- On the ram of a portable bender, this part pushes reinforcing bar past a fixed die, at two points 70 mm either side of the axis.
- Datum: the ram's axis and the shoulder of its 32 mm rod; distances count forward. Ahead of the shoulder stands a tip, 20 mm across and 23.5 mm long, with a flat on top at 16.5 mm.
- The die is 48 mm wide. Its near face is at 132.5 mm with the ram home.
- The ram travels 65 mm, over a flat bed 23.5 mm below the axis. The part must not roll.
- With the ram home, a wall stands 0.5 mm behind the shoulder. A 5 mm fillet joins it to the bed.
- The largest bar measures 32 mm over its ribs. It drops in from above, rests with its underside 14 mm below the axis, and must not be crushed at full stroke.
- Load: 107 kN, shared by both points. Dry, dusty sites.
- The tool must fit a shelf 210 mm wide.
- 3,000 a year.

Each pushing point takes 107 / 2 = 53.5 kN along the axis, 70 mm from it. As the bar folds, its legs also force the horns apart with a force of the same order, so the middle is bent hard. I forge the yoke from 42CrMo4, machine its working faces and harden it right through. Local stress with the hardest bar is estimated at up to 890 MPa; a first piece needs an endurance test.

- **Jaw, 126 mm wide:** die and two bar legs need 48 + 2 × 32 = 112 mm.
- **Horn fronts at 98.5 mm:** they leave 34 mm to the die, for a 32 mm bar.
- **Crotch at 34.5 mm:** at full stroke 132.5 - 65 - 34.5 = 33 mm remains, so the bar stays free by 1 mm.
- **Upright noses:** the forging's 5° draft would lift the bar with 53.5 × sin 5° = 4.7 kN a side, so they are milled.
- **Ledges:** they reach 28 mm ahead of the noses and carry the bar.
- **Sole:** 0.3 mm above the bed, it keeps the horns level.
- **Socket:** it centres the tip, and an M5 screw over the flat keeps the yoke on.

CAD program (FreeCAD, mm):

```python
"""Yoke. Its sole slides over the bed and keeps the horns level. The rod's shoulder bears on its back, and the tip centres it.

The ram's axis is the y axis. The shoulder lies at y = -51.5, forward is -y and up is +z.
"""

import math
import FreeCAD as App
import Part
from FreeCAD import Vector

FORGE_DRAFT = 5
FORGE_STOCK = 1.5
YOKE_BACK_Y, CROTCH_Y, HORN_Y, HORN_OUT, HORN_R, HORN_EDGE_R = -51.5, -86, -150, 82.5, 9, 4
JAW_R, JAW_STOCK, HORN_NOSE_R, HORN_FLANK, HORN_STOCK = 63, 4.5, 7, 20, 3.5  # jaw and noses are milled upright; the stock counts at the foot of the draft
HORN_IN, HORN_X = JAW_R - JAW_STOCK, JAW_R + HORN_NOSE_R
YOKE_TOP, YOKE_UNDER, YOKE_SOLE, YOKE_HUB_R, YOKE_EDGE_R, YOKE_TOP_R = 20.5, -14, -23.2, 28, 2.5, 2
LEDGE_Y, LEDGE_Z, LEDGE_T, LEDGE_HEEL_Y = -178, -14, 7, -120
YOKE_HALF = [(24, YOKE_BACK_Y + 4.2, 30), (63, -64, 50), (HORN_OUT, -91, 35), (HORN_OUT - 2.5, LEDGE_Y, HORN_R), (HORN_IN, LEDGE_Y, HORN_R), (HORN_IN, CROTCH_Y - JAW_STOCK, HORN_IN - 1)]
OVER_LEDGE = [(-20, -40), (20, -40), (20, 14), (0, -3, HORN_R), (-20, 14)]  # the bar's room round a horn's nose, as forged
HORN_POINT = Vector(HORN_X, HORN_Y + HORN_NOSE_R - HORN_NOSE_R / math.sin(math.radians(HORN_FLANK)), 0)  # where the flanks of a nose meet
HORN_FLANKS = [(HORN_POINT.x - way * 36 * math.sin(math.radians(HORN_FLANK)), HORN_POINT.y + 36 * math.cos(math.radians(HORN_FLANK))) for way in (-1, 1)]
HORN_NOSE = [HORN_FLANKS[0], (HORN_POINT.x, HORN_POINT.y, HORN_NOSE_R), HORN_FLANKS[1]]
SHOULDER = [(23, -40, 0), (23, -86, 26), (52, -105, 36), (100, -105, 0), (100, -40, 0)]
SHOULDER_AT, SHOULDER_FALL, SHOULDER_R = (50, -103, 18), (10, 7), 6  # a point of its floor, which falls backward and outward by these angles
BEVEL_AT, BEVEL_HEADING, BEVEL_W = (HORN_OUT, -112), 31, 20  # under each shoulder
SOCKET_D, SOCKET_L, SOCKET_LEAD, SOCKET_R, YOKE_SCREW_Y = 20, 24, 1.2, 1, -68
YOKE_HEEL = 3.5  # chamfer that clears the fillet behind the bed


def level(x, y, z):
    """The level plane through a point."""
    return App.Placement(Vector(x, y, z), App.Rotation())


def across(y):
    """The plane square to the axis at y; its sketch coordinates are x and z."""
    return App.Placement(Vector(0, y, 0), App.Rotation(Vector(1, 0, 0), 90))


def upright(x):
    """The plane along the axis at x; its sketch coordinates are y and z."""
    return App.Placement(Vector(x, 0, 0), App.Rotation(Vector(1, 1, 1), 120))


def both_sides(half):
    """An outline from its half on the +x side."""
    return [*half, *((-c[0], *c[1:]) for c in reversed(half))]


def pair(shape):
    """A shape and its mirror image on the other side."""
    return [shape, shape.mirror(Vector(0, 0, 0), Vector(1, 0, 0))]


def outline(corners, plane=App.Placement()):
    """The face within corners (u, v) or (u, v, radius)."""
    points, ends, arcs = [plane.multVec(Vector(c[0], c[1], 0)) for c in corners], [], []
    for k, (corner, p) in enumerate(zip(corners, points)):
        radius = corner[2] if len(corner) > 2 else 0
        back, on = (points[k - 1] - p).normalize(), (points[(k + 1) % len(points)] - p).normalize()
        half = back.getAngle(on) / 2
        ends.append((p + back * (radius / math.tan(half)), p + on * (radius / math.tan(half))))
        arcs.append([Part.Arc(ends[k][0], p + (back + on).normalize() * (radius / math.sin(half) - radius), ends[k][1]).toShape()] if radius else [])
    edges = []
    for k in range(len(points)):
        edges += [*arcs[k], Part.LineSegment(ends[k][1], ends[(k + 1) % len(points)][0]).toShape()]
    return Part.Face(Part.Wire(edges))


def inset(corners, by):
    """The corners of a counterclockwise outline after its sides move inward."""
    points, moved = [Vector(c[0], c[1], 0) for c in corners], []
    for k, (corner, p) in enumerate(zip(corners, points)):
        a, b = (p - points[k - 1]).normalize(), (points[(k + 1) % len(points)] - p).normalize()
        shift = Vector(-a.y - b.y, a.x + b.x, 0) * (by / (1 + a.dot(b)))
        radius = corner[2] if len(corner) > 2 else 0
        if radius:
            radius += -by if a.cross(b).z > 0 else by
        moved.append((p.x + shift.x, p.y + shift.y, radius))
    return moved


def drafted(corners, plane, length, draft):
    """A prism over a counterclockwise outline; it narrows on its way by the draft."""
    far = plane * level(0, 0, length)
    narrowed = inset(corners, abs(length) * math.tan(math.radians(draft)))
    return Part.makeLoft([outline(corners, plane).OuterWire, outline(narrowed, far).OuterWire], True, True)


def to_axis(profile, bore_d=0):
    """The half section between a turned profile and the axis, or a plain bore."""
    return [(bore_d / 2, profile[0][1]), *profile, (bore_d / 2, profile[-1][1])]


def ridges(part):
    """The edges of a solid at which its faces turn outward."""
    found = []
    for edge in part.Edges:
        faces = part.ancestorsOfType(edge, Part.Face)
        if len(faces) == 2:
            p = edge.valueAt((edge.FirstParameter + edge.LastParameter) / 2)
            a, b = (face.normalAt(*face.Surface.parameter(p)) for face in faces)
            # just beyond one face and behind the other there is air at a ridge, metal at a groove
            if a.dot(b) < 0.98 and not part.isInside(p + (b - a) * 0.05, 1e-6, True):
                found.append(edge)
    return found


def under_yoke():
    """All that lies under the yoke as it is forged."""
    sole, arm, ledge, blend = YOKE_SOLE - FORGE_STOCK, YOKE_UNDER, LEDGE_Z - LEDGE_T, 10
    heading = App.Placement(Vector(BEVEL_AT[0], BEVEL_AT[1], 0), App.Rotation(Vector(0, 0, 1), BEVEL_HEADING))
    bevel = [(-3, arm), (0, arm, blend / 2), (BEVEL_W, arm + BEVEL_W), (BEVEL_W, arm - 1), (-3, arm - 1)]
    bevel = outline(bevel, heading * across(-8)).extrude(heading.Rotation.multVec(Vector(0, HORN_OUT, 0)))
    side = [(0, -60), (0, arm), (LEDGE_HEEL_Y, arm, blend), (LEDGE_HEEL_Y - 13, ledge, blend), (LEDGE_Y - 50, ledge), (LEDGE_Y - 50, -60)]
    side = outline(side, upright(-HORN_OUT - 50)).extrude(Vector(2 * (HORN_OUT + 50), 0, 0))
    keel = both_sides([(25, sole, 1.4 * blend), (42, arm, blend), (46, arm), (46, arm + 1)])
    keel = outline(keel, across(0)).extrude(Vector(0, LEDGE_Y - 50, 0))
    return side.fuse(pair(bevel)).cut(keel).removeSplitter()


def yoke_crown():
    """All that lies below the top of the arms and the round of the hub."""
    blend, wide = 12, 2 * HORN_OUT
    z = YOKE_TOP + blend
    centre = Vector(math.sqrt((YOKE_HUB_R + blend) ** 2 - z ** 2), 0, z)
    outward = centre * (1 / (YOKE_HUB_R + blend))
    right = [Vector(centre.x, 0, YOKE_TOP), centre - (outward + Vector(0, 0, 1)).normalize() * blend, outward * YOKE_HUB_R]
    left = [Vector(-p.x, 0, p.z) for p in right]
    arcs = [
        Part.Arc(right[0], right[1], right[2]).toShape(),
        Part.Arc(right[2], Vector(0, 0, YOKE_HUB_R), left[2]).toShape(),
        Part.Arc(left[2], left[1], left[0]).toShape(),
    ]
    rest = Part.makePolygon([left[0], Vector(-wide, 0, YOKE_TOP), Vector(-wide, 0, -2 * YOKE_TOP), Vector(wide, 0, -2 * YOKE_TOP), Vector(wide, 0, YOKE_TOP), right[0]])
    return Part.Face(Part.Wire(arcs + rest.Edges)).extrude(Vector(0, LEDGE_Y - 1, 0))


def yoke_forging():
    """Drop forging; its parting is cranked along the lower edge."""
    foot = YOKE_SOLE - FORGE_STOCK - 0.5
    floor = App.Placement(Vector(*SHOULDER_AT), App.Rotation(Vector(1, 0, 0), -SHOULDER_FALL[0]) * App.Rotation(Vector(0, 1, 0), SHOULDER_FALL[1]))
    over_floor = Part.makeBox(200, 200, 60, Vector(-100, -100, 0)).transformed(floor.toMatrix())
    over_shoulder = drafted(SHOULDER, level(0, 0, YOKE_HUB_R), YOKE_UNDER - YOKE_TOP, 10).common(over_floor)
    up = floor.Rotation.multVec(Vector(0, 0, 1))
    bottom = [f for f in over_shoulder.Faces if abs((f.CenterOfMass - floor.Base).dot(up)) < 0.01][0]
    over_shoulder = over_shoulder.makeFillet(SHOULDER_R, bottom.Edges)

    over_ledge = drafted(OVER_LEDGE, level(HORN_X, HORN_Y - HORN_STOCK, LEDGE_Z), YOKE_HUB_R - LEDGE_Z + 2, -FORGE_DRAFT)
    over_ledge = over_ledge.makeFillet(YOKE_TOP_R, [e for e in over_ledge.Edges if abs(e.CenterOfMass.z - LEDGE_Z) < 0.01 and HORN_IN - 5 < e.CenterOfMass.x < HORN_OUT + 5])

    forging = drafted(both_sides(YOKE_HALF)[::-1], level(0, 0, foot), YOKE_HUB_R - foot + 1, FORGE_DRAFT)
    forging = forging.cut(pair(over_ledge))
    forging = forging.makeFillet(HORN_EDGE_R, [e for e in ridges(forging) if YOKE_SOLE < e.CenterOfMass.z < YOKE_TOP])
    forging = forging.common(yoke_crown())
    forging = forging.cut([*pair(over_shoulder), under_yoke()])
    forging = forging.makeFillet(YOKE_EDGE_R, [e for e in ridges(forging) if e.CenterOfMass.z < 0])
    return forging.makeFillet(YOKE_TOP_R, [e for e in ridges(forging) if e.CenterOfMass.z > 0])


r = SOCKET_D / 2
outer, inner = HORN_FLANKS[0][0], HORN_FLANKS[1][0]
round_nose = outline([*HORN_NOSE, (inner - 8, HORN_Y), (inner, LEDGE_Y), (outer, LEDGE_Y), (outer + 8, HORN_Y)], level(0, 0, LEDGE_Z))
round_nose = round_nose.extrude(Vector(0, 0, YOKE_HUB_R - LEDGE_Z))
round_nose = round_nose.makeFillet(YOKE_TOP_R, [e for e in round_nose.Edges if abs(e.CenterOfMass.z - LEDGE_Z) < 0.01])

yoke = yoke_forging().cut(pair(round_nose))
yoke = yoke.cut(Part.makeCylinder(JAW_R, 2 * YOKE_HUB_R + 1, Vector(0, CROTCH_Y - JAW_R, -YOKE_HUB_R)))
milled = [(LEDGE_HEEL_Y, YOKE_SOLE), (YOKE_BACK_Y - YOKE_HEEL, YOKE_SOLE), (YOKE_BACK_Y, YOKE_SOLE + YOKE_HEEL), (YOKE_BACK_Y, 40), (0, 40), (0, -40), (LEDGE_HEEL_Y, -40)]
yoke = yoke.cut(outline(milled, upright(-HORN_OUT)).extrude(Vector(2 * HORN_OUT, 0, 0)))
socket = to_axis([(r, YOKE_BACK_Y - SOCKET_L, SOCKET_R), (r, YOKE_BACK_Y - SOCKET_LEAD), (r + SOCKET_LEAD, YOKE_BACK_Y)])
yoke = yoke.cut(outline(socket).revolve(Vector(0, 0, 0), Vector(0, 1, 0), 360))
yoke = yoke.cut(Part.makeCylinder(2.5, YOKE_HUB_R + 1, Vector(0, YOKE_SCREW_Y, 0)))

result = yoke.removeSplitter()
Part.show(result)
```
